A rodless air cylinder has a slit along its 20 mm bore. We need the strip that closes this slit from inside and opens where the carriage passes.

Heights are from the bore axis:
- Sloping seats run from 7.9 mm apart at 9.2 to 5.8 mm apart at 10.4.
- Above them is a pocket 5.8 wide, up to 11.3.
- The slit is 4 wide, from 11.3 to 12.8.

A 2.2 mm thick keel on the carriage pushes the strip down by its middle. It dips 9 mm within 54 mm, with a tightest radius of about 46 mm, then returns to its seat. Similar keels hold its ends. It spans 1400 mm between the cylinder's end faces.

Pressure is 0 to 0.8 MPa, and it must stay up at zero pressure. Temperature is 5 to 60 °C, with grease. 6,000 a year, in various lengths.

The strip must seal, bend at every pass and hold itself up without pressure. I choose polyurethane, extruded as one section and cut to length, so length costs no tooling. It is about 3.5 mm deep, so a 46 mm radius strains it by about 4%, which it takes elastically.

The underside is an arc that completes the bore. The lips are 8.4 mm across, a quarter millimetre a side wider than the seats' lower edges, so they press on the slopes. Two ledges, 5.4 mm across, meet the steps at 11.3 and stop pressure from forcing the strip into the slit.

Two ribs hold it up at rest. They splay to 4.5 mm in the 4 mm slit. Between their roots is 2.5 mm, which lets the 2.2 mm keel push on the thick middle and leaves the lips alone.

The model, in build123d:

```python
"""Seal belt."""

from math import asin, degrees, sqrt
from build123d import *

BORE = 20
STROKE = 1200
AXIS_Z = 17  # piston axis above the base
TABLE_X = 35
SLIT_W = 4
STEP_Y = 2.9
STEP_Z = 28.3
SEAT_W = 7.9
SEAT_TOP_Z = 27.4
BELT_W, BELT_WEB_Z, BELT_RIB_Z, BELT_RIB_T, BELT_GRIP = 8.4, 28.2, 29.6, 0.7, 0.25
BELT_DIP, BELT_REACH, BELT_R = 9, 54, 120  # its way under the carriage's keel
STRIP_L = STROKE + 200  # the belt is stretched by 10 mm against warm running, clamped, and its tails are trimmed; drawn without stretch or tails
BELT_EDGE_Z, SEAT_EDGE_Z = [AXIS_Z + sqrt(BORE**2 - width**2) / 2 for width in (BELT_W, SEAT_W)]
X = Vector(1, 0, 0)


def flipped(points):
    """The other half of a symmetric section, in the order that carries its outline on."""
    return [(-y, z) for y, z in reversed(points)]


def swerve(height, reach, radius):
    """A strip leaves its seat over two arcs a side: the angle of each, and the radius of the outer one."""
    both = (reach**2 + height**2) / (2 * height)
    return degrees(asin(reach / both)), both - radius


def belt_section():
    """Drawn free. The underside completes the bore; lips press on the seats, ledges meet the steps, and splayed ribs grip the slit."""
    rib = SLIT_W / 2 - 0.05
    half = [
        (BELT_W / 2, BELT_EDGE_Z), (STEP_Y + 0.25, SEAT_TOP_Z - 0.25), (rib, SEAT_TOP_Z + 0.15), (STEP_Y - 0.2, STEP_Z - 0.55), (STEP_Y - 0.2, STEP_Z),
        (rib, STEP_Z), (SLIT_W / 2 + BELT_GRIP, BELT_RIB_Z - 0.4), (rib, BELT_RIB_Z), (rib - BELT_RIB_T / 2, BELT_RIB_Z), (rib - BELT_RIB_T, BELT_WEB_Z),
    ]
    with BuildSketch(Plane.YZ) as sketch:
        with BuildLine():
            Polyline(half + flipped(half))
            ThreePointArc((-BELT_W / 2, BELT_EDGE_Z), (0, AXIS_Z + BORE / 2), half[0])
        make_face()
    return sketch.sketch


section = belt_section()
z = BELT_WEB_Z
height = -BELT_DIP
reach = BELT_REACH
radius = BELT_R
length = STRIP_L

way = 1 if height > 0 else -1
angle, outer = swerve(abs(height), reach, radius)
with BuildPart() as part:
    start = section.moved(Pos(TABLE_X - reach, 0, 0))
    end = section.moved(Pos(TABLE_X + reach, 0, 0))
    first = Axis((TABLE_X - reach, 0, z + way * outer), (0, -way, 0))
    middle = Axis((TABLE_X, 0, z + height - way * radius), (0, way, 0))
    last = Axis((TABLE_X + reach, 0, z + way * outer), (0, way, 0))
    extrude(start, length / 2 + TABLE_X - reach, dir=-X)
    revolve(start, first, angle)
    revolve(start.rotate(first, angle), middle, 2 * angle)
    revolve(end, last, angle)
    extrude(end, length / 2 - TABLE_X - reach, dir=X)

result = part.part
```
